A round filter cartridge, 446 mm across, stands on a cradle of two parallel bars, 104 mm either side of its axis. Design the bar; 800 a year.

From the cartridge's axis (door side positive) and the rods' centre line, in mm: 12 mm cross rods are at x -323 and 319. The cartridge's base is at z 12.5. A stop behind it takes an M6 bolt at x -208.5, z 0.

Raised, the cradle squeezes a gasket on the cartridge by 5.5, and each bar carries up to 420 N. Lowered, it swings about the rear rod until the front rod has dropped 48, a slope of 4.3°. Fixed rails lie below at z -70.5. The soaked cartridge, 265 N, must then not slide out by itself, yet a fitter must draw it out and push it back with under 150 N. Everything is oily.

Bending and a catch for the cartridge decide this profile, and a laser cuts both in one outline. The bar is 4 mm S235, welded to the rods and zinc plated. Being flat, it serves either side.

It is 40 mm deep over the middle 300 mm. With all the load at midspan, 420 x 642 / 4 over 1,067 mm³ is 63 MPa, and it sags under 0.6 mm. At 25 mm deep throughout it would sag 2.1 mm, over a third of the gasket's squeeze. Toward the rods it tapers to 25 mm: at full depth, the lowered front end would hit the rails.

A tooth 5 mm high starts at x 200, just ahead of the cartridge's rim. Its flanks are ramps, 18° behind and 10° toward the door. With the 4° slope, both ways come to 14°: 265 x tan(14° + 11°) = 124 N at friction 0.2.

The rod holes are 12.2 mm. Of three 6.6 mm holes near the back, the foremost takes the stop.

CAD program (CadQuery, mm):

```python
"""Lift bar. Deepest under the cartridge. A tooth keeps the cartridge by its end stops when the cradle tilts; both its flanks are ramps, so the cartridge's base rides over it either way."""

import cadquery as cq

BAR = 4
ROD_D = 12
REAR_ROD_X = -323
FRONT_ROD_X = 319
LIFT_BAR_H = 40
HANDLE_W = 25
BELLY_X, TOOTH_X, TOOTH_H, TOOTH_BACK, TOOTH_TOP, TOOTH_L = 150, 200, 5, 15, 6, 50
STOP_X = -208.5
STOP_PITCH = 35
CLEAR = {3: 3.4, 4: 4.5, 5: 5.5, 6: 6.6, 8: 9, 10: 11}

top = HANDLE_W / 2
bar = (
    cq.Workplane("XZ")
    .moveTo(REAR_ROD_X, -top)
    .lineTo(-BELLY_X, top - LIFT_BAR_H)
    .lineTo(BELLY_X, top - LIFT_BAR_H)
    .lineTo(FRONT_ROD_X, -top)
    .threePointArc((FRONT_ROD_X + top, 0), (FRONT_ROD_X, top))
    .lineTo(TOOTH_X + TOOTH_L, top)
    .lineTo(TOOTH_X + TOOTH_BACK + TOOTH_TOP, top + TOOTH_H)
    .lineTo(TOOTH_X + TOOTH_BACK, top + TOOTH_H)
    .lineTo(TOOTH_X, top)
    .lineTo(REAR_ROD_X, top)
    .threePointArc((REAR_ROD_X - top, 0), (REAR_ROD_X, -top))
    .close()
    .pushPoints([(REAR_ROD_X, 0), (FRONT_ROD_X, 0)])
    .circle(ROD_D / 2 + 0.1)
    .pushPoints([(STOP_X + k * STOP_PITCH, 0) for k in (-2, -1, 0)])
    .circle(CLEAR[6] / 2)
    .extrude(BAR / 2, both=True)
)

result = bar
```
